The operator of a field instrument works it from a panel behind a notch in its hood. Loose plugs behind the panel should be visible without lifting the hood. Positions are (x, z) from the foot of the left post's centreline.

- Posts: 8 mm wide, at x = 0 and 136, with M3 threads at z = 9 and 93.
- Notch: x = -2 to 135, z = 0 to 90. The hood's inner face is 6 mm in front of the posts, and a foam seal must fit in between.
- Two 10 mm push buttons at (21, 78) and (41, 78).
- Start button, 16 mm neck, at (26, 36).
- Coaxial socket, 10 mm neck, at (70, 33); data socket, 16 mm neck, at (113, 28).
- Mode switch, 6 mm neck, at (110, 77).
- Pushes up to 50 N; dew and dust.
- Two a year.

Seeing the plugs calls for a clear sheet. Acrylic is clear, insulates the switch necks, and is cut by laser with all its holes in one go.

The sheet is 3 mm thick, which leaves 3 mm of the 6 mm gap for squeezed foam. It spans the 136 mm between the posts. A 50 N push at the middle gives 50 x 136 / 4 = 1700 N mm; on the section through the coaxial socket's hole that is about 13 MPa, far below acrylic's strength of some 70 MPa.

It measures 160 x 100 mm: 8 mm past the posts' outer sides, and from 1 mm above the carriage plate to z = 101. So it reaches past the notch by 11 mm at the top, 10 mm on the left and 13 mm on the right, where the seal can sit. A sheet flush with the posts, 144 mm wide, would reach past it by only 2 mm on the left and 5 mm on the right. There the 5.7 mm heads of the M3 button screws would leave about 1 mm of sheet outside them, so the foam would have to break off at each screw and would let in dew and dust. The 8 mm more on each side make that 9 mm, so that an unbroken strip of foam passes outside the heads; the hood has over 30 mm of room beside each post. The seal's designer is asked for foam 160 mm wide too, with 8 mm holes round the heads, which leave a strip of 8 mm outside them.

Neck holes are 0.2 mm over their threads. The four screw holes are 3.4 mm for M3, so the sheet isn't forced when the posts stand slightly off.

The model, in CadQuery:

```python
"""Window panel.

x = 0 lies 6 mm to the right of the left post's centreline, and z = 0 at the posts' foot. The back is at y = 0, and the front looks to -y.
"""

import cadquery as cq

CLEAR = {2: 2.4, 2.5: 2.9, 3: 3.4, 4: 4.5, 5: 5.5, 6: 6.6, 8: 9}
POST_X = (-6, 130)
POST_W = 8
PANEL_T = 3
PANEL_H = 100
PANEL_SCREW_Z = (9, 93)
PANEL_SIDE = 8  # past each post, so that the foam runs unbroken outside the screw heads
PANEL_X, PANEL_W = sum(POST_X) / 2, POST_X[1] - POST_X[0] + POST_W + 2 * PANEL_SIDE
JOG_AT, START_AT, COAX_AT, DATA_AT, TOGGLE_AT = [(15, 78), (35, 78)], (20, 36), (64, 33), (107, 28), (104, 77)
PANEL_HOLES = [*[(*at, 10.2) for at in JOG_AT], (*START_AT, 16.2), (*COAX_AT, 10.2), (*DATA_AT, 16.2), (*TOGGLE_AT, 6.2)]

panel = cq.Workplane("XZ").moveTo(PANEL_X, PANEL_H / 2 + 1).rect(PANEL_W, PANEL_H)
for x, z, d in [*PANEL_HOLES, *[(x, z, CLEAR[3]) for x in POST_X for z in PANEL_SCREW_Z]]:
    panel = panel.moveTo(x, z).circle(d / 2)

result = panel.extrude(PANEL_T)
```
